- Leads liquid from the bottom of a drone's 70 litre spray tank to two pumps, and drains the tank.
- Datum: centre of a 25 mm hole in the tank's flat underside. The tank is HDPE with a 4 mm wall.
- Two pumps face each other across the hole's axis, their inlet faces 47 mm from it on each side and 55 mm below the tank. Their union nuts screw 9.5 mm onto this part's right-hand 40 × 2 mm thread, which is 12 mm long, and press 3.5 mm gaskets down to 3 mm, 30 mm inside and 37.5 mm outside.
- A drain cap with the same thread and gasket closes the bottom.
- A strainer sleeve, 25 mm wide and 91 mm long, is pulled out downward for cleaning.
- 16 litres a minute to each pump, under about 0.1 bar.
- Each pump weighs about 0.45 kg and hangs from this part.
- Pesticide, fertiliser. 30,000 a year.

It has to be tight against the tank for life, so I weld it on, and that makes the material HDPE like the tank. A flange with screws would put more holes in a wall full of pesticide.

A 24.8 mm spigot finds the tank's hole, and the ring round it, out to 34.4 mm, is the weld face. The inlet narrows to 20 mm, which gives the strainer a lip to stop against. With both pumps running, 32 l/min pass it at 1.7 m/s.

The upright bore widens from 28 mm at the top to 34 mm at the drain, so the core draws downward and liquid can get round the strainer. The branches are bored 29 mm and open slightly outward, each formed by a slide. They end 44 mm from the middle, which leaves 3 mm for the gaskets. About 3.6 mm of wall remains under the thread there, to carry the pumps.

The three threads are cut after moulding. Moulded ones would need unscrewing cores or show a parting line.

The part in CadQuery (millimetres):

```python
"""Sump tee, about the point where the branches' axis crosses the upright one, 55 below the centre of the tank's hole; Z points up.
SUMP_Z and PUMP_Z are the heights of the tank's underside and of the branches in the drone."""

import math
import cadquery as cq

DRAFT = 1.0
SUMP_Z = 215
PUMP_Z = 160
UNION_D = 40
UNION_L = 12


def slope(angle):
    return math.tan(math.radians(angle))


def turned(profile):
    """A profile of (radius, z) revolved about Z."""
    return cq.Workplane("XZ").polyline(profile).close().revolve(360, (0, 0, 0), (0, 1, 0))


TEE_END, DRAIN_Z, RISER_Z = 44, -36, SUMP_Z - PUMP_Z


def branch_bores():
    """Both branches' bores, widening from the upright one toward their ends."""
    end_r = 29 / 2 + (TEE_END - 5) * slope(DRAFT)
    return (
        cq.Workplane("XY")
        .polyline([(-TEE_END, 0), (-TEE_END, end_r), (-5, 29 / 2), (5, 29 / 2), (TEE_END, end_r), (TEE_END, 0)])
        .close()
        .revolve(360, (0, 0, 0), (1, 0, 0))
    )


def sump_bore():
    return turned([(0, DRAIN_Z), (17, DRAIN_Z), (16.2, 20), (14.4, 30), (14, RISER_Z - 3), (10, RISER_Z - 3), (10 + 6 * slope(DRAFT), RISER_Z + 3), (0, RISER_Z + 3)])


machined = True

thread = [(UNION_D / 2, DRAIN_Z), (UNION_D / 2, DRAIN_Z + UNION_L + 0.5)] if machined else [(UNION_D / 2 + 0.1, DRAIN_Z)]
branches = cq.Workplane("YZ").workplane(offset=-TEE_END).circle(UNION_D / 2).extrude(2 * TEE_END)
tee = (
    turned([(0, DRAIN_Z), *thread, (20.4, DRAIN_Z + UNION_L + 0.5), (20.8, 0), (20.3, 21), (17.6, 31), (17.2, RISER_Z), (12.4, RISER_Z), (12.2, RISER_Z + 3), (0, RISER_Z + 3)])
    .union(branches)
    .cut(sump_bore())
    .cut(branch_bores())
)

result = tee
```
